Visible outer half of a toy horse's swinging hind leg; the inner half carries the pivot. Positions are from the pivot, x forward and z up, heights outward from the flat seam between the halves.
- The seam's outline must match the inner half: 17.8 mm wide at the pivot, 13.4 at z -13, about 12 from z -20 down, with a round top 9 mm above the pivot.
- The inner half has two 1.9 mm pins, 2.8 mm high, at (3.6, -13) and (4.8, -28).
- At the pivot a 9 mm boss rises 1.7 mm, and a 4.4 mm screw head on it reaches 3.6 mm. Both must be hidden.
- The hoof is a cup of 12.5 mm bore. Its sole is centred at (5.3, -38.8), its floor is 1.5 mm thick and its rim is 7 mm high; both halves enter it.
- Children grab the leg. White, 100,000 a year.

This half is a cover, so it should be light, hide the screw and help the hoof hold the leg together. It is a hollow ABS moulding with a 1.3 mm wall, parted at the seam.

The tallest thing under it is the screw head at 3.6 mm. An outside height of 5.4 mm at the pivot leaves 4.1 mm inside, which clears the head by 0.5 mm and keeps the thigh slim. Lower down the section swells to 5.8 mm and then runs into a half-round ankle of 6.2 mm radius. With the other half it makes a 12.4 mm round that slips into the hoof's 12.5 mm cup, so the bonded hoof ties the two halves at the bottom.

Two posts inside have 2 mm holes, 3.5 mm deep, for the inner half's pins. They line up the seam while the adhesive sets and keep the halves from sliding along it afterwards. The pins are loose in their holes, so a pull that lifts this half outward is held by the adhesive and the hoof alone. The mould's core draws out square to the seam; the shell is open at the ankle, so the core simply runs past its end there.

The model, in CadQuery:

```python
"""Left hind leg outer shell."""

import math
import cadquery as cq

Y = cq.Vector(0, 1, 0)
Z = cq.Vector(0, 0, 1)
DRAFT = 1
LEG_WALL = 1.3
ANKLE_D = 12.4
HOOF_H = 7
HOOF_SOLE = 1.5
TOP = 9
SOLE = (5.3, -38.8)
PINS = [(3.6, -13), (4.8, -28)]
ROWS = [(-8.6, 0, 9.2, 0, 5.4), (-6.8, -6, 9.8, -5, 5.4), (-3.4, -13, 10, -13, 5.2),
        (-1.8, -20, 10.2, -20, 5.2), (-1.3, -27, 11, -27, 5.8)]


def tan(degrees):
    return math.tan(math.radians(degrees))


def running(steps):
    """The length run at the start and after each step."""
    run = [0]
    for step in steps:
        run.append(run[-1] + step)
    return run


def step_at(run, s):
    """The index of the step in which the length s falls."""
    return min(sum(r <= s for r in run), len(run) - 1) - 1


def section(row, base):
    """A superelliptic arch over one row, leaning in by the draft; closed by a line."""
    x0, z0, x1, z1, height, full = row
    middle, half = cq.Vector(x0 + x1, 0, z0 + z1) / 2, cq.Vector(x0 - x1, 0, z0 - z1) / 2
    width, power, fine = half.Length, 2 / full, []
    lean = min(tan(2) * height / width, 0.5)
    for k in range(201):
        angle = math.radians(k * 0.9)
        cos, sin = math.cos(angle), math.sin(angle)
        rise = abs(sin) ** power if 0 < k < 200 else 0
        fine.append((width * math.copysign(abs(cos) ** power, cos) * (1 - lean * rise), (height - base) * rise))
    run = running(map(math.dist, fine, fine[1:]))
    arch = [fine[0]]
    for k in range(1, 14):
        s = run[-1] * k / 14
        i = step_at(run, s)
        t = (s - run[i]) / (run[i + 1] - run[i])
        arch.append([a + (b - a) * t for a, b in zip(fine[i], fine[i + 1])])
    arch.append(fine[-1])
    points = [middle + half * (u / width) + Y * (base + v) for u, v in arch]
    ways = [(Y * (way * height) - half * lean).normalized() * (run[-1] / 14) for way in (1, -1)]
    curve = cq.Edge.makeSpline(points, tangents=ways, parameters=list(range(15)), scale=False)
    return cq.Wire.assembleEdges([curve, cq.Edge.makeLine(points[-1], points[0])])


def even(rows, count):
    """Rows at even steps, on curves that pass through the given ones and never overshoot them."""
    steps = [math.dist(a[:5], b[:5]) for a, b in zip(rows, rows[1:])]
    rates = [[(v - u) / h for u, v in zip(a, b)] for a, b, h in zip(rows, rows[1:], steps)]
    slopes = [rates[0], *([2 * p * q / (p + q) if p * q > 0 else 0 for p, q in zip(a, b)] for a, b in zip(rates, rates[1:])), rates[-1]]
    run, out = running(steps), []
    for i in range(count):
        s = run[-1] * i / (count - 1)
        k = step_at(run, s)
        t, h = (s - run[k]) / steps[k], steps[k]
        out.append([(1 + 2 * t) * (1 - t) ** 2 * a + t * (1 - t) ** 2 * h * p + t * t * (3 - 2 * t) * b + t * t * (t - 1) * h * q
                    for a, b, p, q in zip(rows[k], rows[k + 1], slopes[k], slopes[k + 1])])
    return out


def hollowed(rows, wall):
    """The rows of the room that lies one wall inside them."""
    out = []
    for row, before, after in zip(rows, rows[:1] + rows, rows[1:] + rows[-1:]):
        across, edge = cq.Vector(row[2] - row[0], row[3] - row[1]).normalized(), []
        for i, way in ((0, 1), (2, -1)):
            along = cq.Vector(after[i] - before[i], after[i + 1] - before[i + 1]).normalized()
            shift = across * (way * wall / max(along.cross(across).Length, 0.45))
            edge += [row[i] + shift.x, row[i + 1] + shift.y]
        out.append([*edge, row[4] - wall, row[5]])
    return out


def capped(row, inner, depth, dome):
    """Rows that run on past an end row, away from its neighbour: straight, or closing as a dome."""
    middle = cq.Vector(row[0] + row[2], row[1] + row[3]) / 2
    half = cq.Vector(row[0] - row[2], row[1] - row[3]) / 2
    out = half.cross(Z).normalized()
    out = out * math.copysign(depth, out.dot(middle - cq.Vector(inner[0] + inner[2], inner[1] + inner[3]) / 2))
    if dome:
        steps = [(math.sqrt(1 - f * f), f) for f in (0.95, 0.85, 0.7, 0.55, 0.4, 0.25, 0.12)]
    else:
        steps = [(1, 1)] if depth else []
    ends = [(middle + out * t + half * f, middle + out * t - half * f, f) for t, f in steps]
    return [[a.x, a.y, b.x, b.y, row[4] * f, row[5]] for a, b, f in ends]


def sculpted(rows, domes, wall=0, count=24):
    """A smooth half body on the +y side of the side view. Rows: (x, z on one edge; x, z on the other; height; fullness, 2 for an ellipse).
    domes: the depth of each round end, 0 for a square one. With wall: the room inside, which runs past the flat side and past a square end."""
    rows = even(rows, count)
    if wall:
        rows = hollowed(rows, wall)
    first, last = (capped(rows[i], rows[k], d - wall if d else wall, d) for i, k, d in ((0, 1, domes[0]), (-1, -2, domes[1])))
    base = -0.5 if wall else 0
    wires = [section(r, base) for r in even(first[::-1] + rows + last, count)]
    return cq.Workplane(obj=cq.Solid.makeLoft(wires))


def leg_rows():
    """The rows of the outer shell, down to the round ankle inside the hoof."""
    x, z = SOLE
    ankle = [z + h for h in (HOOF_H + 0.5, (HOOF_H + HOOF_SOLE) / 2, HOOF_SOLE)]
    return [(*r, 2.4) for r in ROWS] + [(x - ANKLE_D / 2, c, x + ANKLE_D / 2, c, ANKLE_D / 2, 2) for c in ankle]


def outer_leg():
    rows, domes = leg_rows(), (TOP, 0)
    room = sculpted(rows, domes, LEG_WALL)
    for x, z in PINS:
        room = room.cut(cq.Workplane(obj=cq.Solid.makeCone(2, 2 + 8 * tan(DRAFT), 8, cq.Vector(x, 0.1, z), Y)))
    holes = cq.Workplane("ZX").pushPoints([(z, x) for x, z in PINS]).circle(1).extrude(3.5)
    return sculpted(rows, domes).cut(room).cut(holes)


result = outer_leg()
```
